Welders need somewhere to hang the torch cable so that it does not drag on the carriage. Draw the hook.

It joins a steel boss whose flat nose is 6 mm across; take the nose's centre as datum. The boss's axis is horizontal, and the hook hangs in a plane parallel to the nose's face, with its back upright at the datum. The boss holds the hook 11 mm away from a flat support arm behind it. The arm is 20 mm wide, with the boss on its middle line, and runs on behind the hook's mouth, falling 15 degrees that way.

The cable is up to 20 mm thick. It is laid in from the side opposite the back, with one gloved hand and without tools, and must not roll out as the carriage creeps along. It weighs on the hook with 20 N, straight down. Spatter and dust are usual. One per carriage, 300 a year.

A bent rod can do this with no other piece: 4 mm S235, formed into an upright open oval and welded across the boss's nose near the top of its straight back.

The back is 45 mm long, with the nose 10.5 mm below the upper bend. Above and below it the rod turns with the same 15 mm radius, so one bending tool makes both. Inside, the oval is 26 mm wide. The lower bend stops at 140 degrees and the upper at 172, each with a 3 mm straight end. That leaves a mouth of about 50 mm, and a lip about 7 mm above the floor of the lower bend.

The back reaches so far down because the arm stands behind the mouth. A 21 mm back, centred on the nose, leaves only about 9 mm free between the arm's lower edge and the lower bend, and a 20 mm cable does not go in. With 24 mm more, all of it downward, about 33 mm are free there, and about 22 mm between the arm and the lip. So the cable passes over the lip and under the arm.

If the 20 N hang right out at the lip, 28 mm from the back, they bend the rod with 0.56 N m, or 89 MPa. In the middle of the bend it is about half.

Hook and boss are zinc-plated together after welding.

CAD program (CadQuery, mm):

```python
"""Cable hook. An open oval. Origin: on the rod's axis, 10.5 below the upper bend; the centre of the boss's nose is at z = -2. y is up."""

import math

import cadquery as cq

BOTH = (-1, 1)
HOOK_WIRE = 4
HOOK_R = 15
HOOK_BACK = (-34.5, 10.5)  # its ends; the cable passes between the lip and the arm behind
HOOK_LEG = 3
HOOK_BENDS = (140, 172)


def bend_points(s, y, angle):
    """The middle and end of a bend, and the tip of the straight leg after it."""
    a = math.radians(angle)
    middle = (HOOK_R * (1 - math.cos(a / 2)), y + s * HOOK_R * math.sin(a / 2))
    end = (HOOK_R * (1 - math.cos(a)), y + s * HOOK_R * math.sin(a))
    tip = (end[0] + HOOK_LEG * math.sin(a), end[1] + s * HOOK_LEG * math.cos(a))
    return middle, end, tip


lower, upper = [bend_points(s, y, angle) for s, y, angle in zip(BOTH, HOOK_BACK, HOOK_BENDS)]

wire = (
    cq.Workplane("XY")
    .moveTo(*lower[2])
    .lineTo(*lower[1])
    .threePointArc(lower[0], (0, HOOK_BACK[0]))
    .lineTo(0, HOOK_BACK[1])
    .threePointArc(upper[0], upper[1])
    .lineTo(*upper[2])
    .wire()
)

start = cq.Plane(
    origin=(lower[2][0], lower[2][1], 0),
    xDir=(0, 0, 1),
    normal=(lower[1][0] - lower[2][0], lower[1][1] - lower[2][1], 0),
)
hook = cq.Workplane(start).circle(HOOK_WIRE / 2).sweep(wire)

result = hook
```
